Two windows in a robot's slightly curved 4 mm covers need an insert each, 600 a year. The window measures 66 x 32 mm with 5 mm corners, and the insert comes in from behind. One of the two, whose insert carries no camera, is cut 2.5 degrees off square to its cover: with the curve, the cover's face lies 1 mm lower at the window's bottom corners than at its middle. The insert holds a clear pane of 62 x 26 x 2 mm with 3 mm corners. In one of the two places it also carries a 70 g depth camera, 60 x 22 mm, whose ears take 2.9 mm tapping screws 68 mm apart and lie 9 mm behind the pane's back and 6.4 mm behind the camera's front. The camera needs a clear view of 54 x 18 mm. Splashes must stay out.

One shape serves both windows, which brings the number to 600 and makes a simple two-part mould worth having. ABS bonds well and holds tapping screws.

The front plug is 65.9 x 31.9 mm and 3.8 mm deep, and stops 1.5 mm below the cover's face at the window's middle. In the tilted window that leaves it 0.5 mm below the face at the bottom corners, so cloths don't catch on it in either. A plug 4.8 mm deep would stand 0.5 mm proud there. Behind it a 2.5 mm flange runs out to 80 mm in length only and overlaps the cover by 7 mm at each end. It stands 1.3 mm off a flat wall and only just clears the tilted window's cover at the bottom corners, and adhesive fills the gap against the curve. Nothing overlaps along the long sides, so a bead of adhesive behind the cover closes the slit there against splashes.

The pane drops in from the front onto a ledge round the 54 x 18 mm opening, 4 mm wide on all sides. Thin sealing tape on the ledge holds it and keeps splashes out. Two bosses reach back exactly 9 mm to meet the camera's ears. They are 6.4 mm across, so the 60 mm camera fits between them, with blind 2.3 mm pilot holes. All walls but those of the pilot holes taper by 1 degree.

The part in CadQuery (millimetres):

```python
"""Camera bezel. Goes into a cover's window from inside and holds the pane; one of the two holds a camera too.
The origin is the window's middle on the cover's outer face, and z points outward."""

import cadquery as cq

WINDOW = (66, 32, 5)
CAMERA_SCREWS = 68
PANE = (62, 26, 3)
BEZEL_SEAT, BEZEL_L, BEZEL_BOSS = -5.3, CAMERA_SCREWS + 12, 9


def tapered(width, height, r, depth, taper):
    profile = cq.Sketch().rect(width, height).vertices().fillet(r)
    return cq.Workplane("XY").placeSketch(profile).extrude(depth, taper=taper)


width, height, r = WINDOW

# The plug ends below the cover's face even at the tilted window's bottom corners
plug = tapered(width - 0.1, height - 0.1, r, 3.8, 1)
flange = tapered(BEZEL_L, height - 0.1, r, 2.5, 1).mirror("XY")
bosses = (
    cq.Workplane("XY")
    .rarray(CAMERA_SCREWS, 1, 2, 1)
    .circle(3.2)
    .extrude(BEZEL_BOSS, taper=1)
    .mirror("XY")
)

pane = tapered(PANE[0] + 0.1, PANE[1] + 0.1, PANE[2], 5.5, -1)
opening = tapered(54, 18, 3, 3, -1).mirror("XY")
screws = (
    cq.Workplane("XY", origin=(0, 0, -BEZEL_BOSS))
    .rarray(CAMERA_SCREWS, 1, 2, 1)
    .circle(1.15)
    .extrude(BEZEL_BOSS - 1.5)
)

result = (
    plug.union(flange)
    .union(bosses)
    .cut(pane)
    .cut(opening)
    .cut(screws)
    .translate((0, 0, BEZEL_SEAT))
)
```
